Between a steel ball and an aluminium half socket on a robot's rod there is to be a replaceable bearing shell that runs dry. Datum: the ball's centre; the socket opens toward +z; millimetres.

- Ball: polished stainless, 16 across, tilting 42° with the stud's 8.5 neck on the +z side.
- Socket: a hemispherical seat 20 across, running on as a cylinder to z 2.5. A groove 20.8 across lies from z 0 to 1.2. A notch 3 across, 10.6 from the centre, runs from the mouth down to z -2; there a pick lifts a worn shell out.
- A spring presses the ball in with 60 N. The rod pulls or pushes square to z with up to 620 N, and this must not wedge the ball out.
- A crash may lift the ball out; the shell must stay in the socket.
- Fitted and changed by hand, without adhesive.
- Play on the ball: 0.06 at most. Washed daily. 3,600 a year.

Dry running on steel, in water, suits acetal, and at 3,600 a year it is worth a mould. Moulding alone can't be relied on for 0.06 mm of play, so the seat is bored to 16.06 mm afterwards. The wall is then 2 mm.

A plain half-sphere would turn the rod's side force into a push outward at its rim. So the seat runs on as a cylinder for 1.7 mm past the ball's centre, then opens to 18 mm at the mouth to clear the tilting neck. The ball curves away from that cylinder, and below the ball's centre the seat also pushes outward, against only the spring's 60 N. So the ball rises a little, until the side force rests on about the top 1 mm of the hemisphere, where 620 N sideways gives just 60 N outward: less the slits, about 12 mm², or 50 MPa. Acetal yields at about 65 MPa, which leaves little in hand, so a shell must be run at 620 N and its play measured again.

A barb 0.3 mm proud catches in the socket's groove. Eight slits, 1.5 mm wide and 8.5 mm long, let the rim spring inward as the shell is pushed home. Once the ball is in, only 0.03 mm of play is left to each side, so the rim can't spring back past the groove. A 7 mm hole at the pole keeps the ball bearing on its flanks.

The part in CadQuery (millimetres):

```python
"""Liner. Its slit rim springs inward until its barb reaches the socket's groove, and the ball then keeps it spread."""

import math

import cadquery as cq

DRAFT = 1.5
BALL_D = 16
MOUTH_Y = 2.5
LINER_D = 20
BALL_PLAY = 0.06
BARB = 0.3
BARB_Z = 1.1
LINER_LAND, LINER_MOUTH_D, LINER_POLE_D, LINER_SLITS, LINER_SLIT_W, LINER_SLIT_Z = 1.7, 18, 7, 8, 1.5, -6


def bowl(r):
    """Quarter circle from the pole to the equator, to be closed and revolved."""
    a = r * math.sqrt(0.5)
    return cq.Workplane("XZ").moveTo(0, -r).threePointArc((a, -a), (r, 0))


def liner_outside():
    return (
        bowl(LINER_D / 2)
        .lineTo(LINER_D / 2, MOUTH_Y)
        .lineTo(0, MOUTH_Y)
        .close()
        .revolve(360, (0, 0, 0), (0, 1, 0))
    )


def liner_barb():
    return (
        cq.Workplane("XZ")
        .polyline([(0, 0), (LINER_D / 2 - 0.05, 0), (LINER_D / 2 + BARB, BARB_Z), (0, BARB_Z)])
        .close()
        .revolve(360, (0, 0, 0), (0, 1, 0))
    )


def liner_hollow(stock=0):
    """The ball's seat runs on past its equator as a cylinder, so that a rod's force can't wedge the ball out. It is bored after moulding."""
    r = (BALL_D + BALL_PLAY) / 2 - stock
    pole = cq.Workplane("XY").circle(LINER_POLE_D / 2).extrude(-LINER_D / 2)
    return (
        bowl(r)
        .lineTo(r, LINER_LAND)
        .lineTo(LINER_MOUTH_D / 2 - stock, MOUTH_Y)
        .lineTo(0, MOUTH_Y)
        .close()
        .revolve(360, (0, 0, 0), (0, 1, 0))
        .union(pole)
    )


def liner_slits():
    depth = MOUTH_Y - LINER_SLIT_Z
    narrowing = 2 * depth * math.tan(math.radians(DRAFT))
    slit = (
        cq.Workplane("XY", origin=(0, 0, MOUTH_Y))
        .rect(BALL_D / 2, LINER_SLIT_W)
        .workplane(offset=-depth)
        .rect(BALL_D / 2 - narrowing, LINER_SLIT_W - narrowing)
        .loft(ruled=True)
        .val()
    )
    return (
        cq.Workplane("XY")
        .polarArray(BALL_D / 2, 180 / LINER_SLITS, 360, LINER_SLITS)
        .eachpoint(lambda loc: slit.moved(loc))
    )


slit = True
stock = 0

liner = liner_outside().union(liner_barb()).cut(liner_hollow(stock))
if slit:
    liner = liner.cut(liner_slits())

result = liner
```
